We need a rain cap for a pressure relief valve outdoors. It rides on the valve's disc, guides it and shows that it has lifted. 400 a year.

Datum: the disc's shoulder with the valve shut, heights upwards.
- An M5 stud, 8 mm long, stands on the shoulder.
- A fixed guide with a 10 mm bore runs from 2.75 to 12.75; its outside is 16 mm.
- The valve body is 43 mm across, with its top at 7.75. Six 7 mm vents pierce it at -5.75. Below, a 48 mm collar has its top at -12.25.

The disc lifts 3 mm. It must open at 3.3 N, and the cap's weight counts in that. For transport, a wire fork of 3 mm, legs 18 mm apart, is pushed in level from the rear at -5 to lock the disc.

Weight comes first, since it helps to hold the valve shut. In aluminium the cap weighs about 33 g, or 0.33 N, a tenth of the opening force; in brass it would take 1 N.

A central stem, 9.9 mm thick, slides in the 10 mm guide and is tapped M5 for the stud. The roof's underside lies at 14, so it clears the guide by 1.25 mm when shut.

The skirt has a bore of 46 and an outside of 50. It leaves 1.5 mm round the body for what the valve lets out, and reaches down to -11.5: below the vents, yet 0.75 mm above the collar, so that the disc and not the skirt takes the seat. Two 3.5 mm holes in the rear admit the fork.

The outside is turned and the room round the stem milled. Red paint makes a lifted cap easy to see; the stem stays bare to slide.

The model, in CadQuery:

```python
"""Relief cap."""

import cadquery as cq

THIN_SEAL_T = 2
SIDES = (-1, 1)
RELIEF_SEAT_Z = 4
RELIEF_LIFT = 3
LIP_BITE = 0.25
DISC_Z = RELIEF_SEAT_Z + THIN_SEAL_T - LIP_BITE
DISC_T = 3
DISC_SHOULDER = 9.5
RED_CAP_D, RED_CAP_BORE, RED_CAP_RIM, RED_CAP_ROOF, RED_CAP_TOP, RED_CAP_STEM_D = 50, 46, -11.5, 14, 16, 9.9
THREAD_D, THREAD_PITCH, THREAD_DEEP = 5, 0.8, 9.5  # a blind hole; its core runs two pitches deeper and ends in the drill's point
FORK_D = RELIEF_LIFT
FORK_R = 9
FORK_HOLE = 3.5
FORK_Z = DISC_Z + DISC_T + FORK_D / 2
RELIEF_CAP = [(0, 0), (RED_CAP_STEM_D / 2, 0), (RED_CAP_STEM_D / 2, RED_CAP_ROOF), (RED_CAP_BORE / 2, RED_CAP_ROOF), (RED_CAP_BORE / 2, RED_CAP_RIM),
              (RED_CAP_D / 2, RED_CAP_RIM), (RED_CAP_D / 2, RED_CAP_TOP), (0, RED_CAP_TOP)]


def tapped(d, pitch, deep):
    """A blind thread from z = 0 up."""
    major, core, floor = d / 2, (d - pitch) / 2, deep + 2 * pitch
    return (
        cq.Workplane("XZ")
        .polyline([(0, 0), (major, 0), (major, deep), (core, deep), (core, floor), (0, floor + 0.6 * core)])
        .close()
        .revolve(360, (0, 0, 0), (0, 1, 0))
    )


FORK_HOLES = [(s * FORK_R, FORK_Z - DISC_Z - DISC_SHOULDER) for s in SIDES]

cap = cq.Workplane("XZ").polyline(RELIEF_CAP).close().revolve(360, (0, 0, 0), (0, 1, 0))
cap = cap.faces("|Z").faces(">Z[-2]").edges().fillet(1)  # both corners of the roof
cap = cap.faces(">Z").edges().fillet(2.5)
cap = cap.cut(tapped(THREAD_D, THREAD_PITCH, THREAD_DEEP))

fork_holes = (
    cq.Workplane("XZ", origin=(0, RED_CAP_D / 2, 0))
    .pushPoints(FORK_HOLES)
    .circle(FORK_HOLE / 2)
    .extrude(RED_CAP_D / 2)
)

result = cap.cut(fork_holes)
```
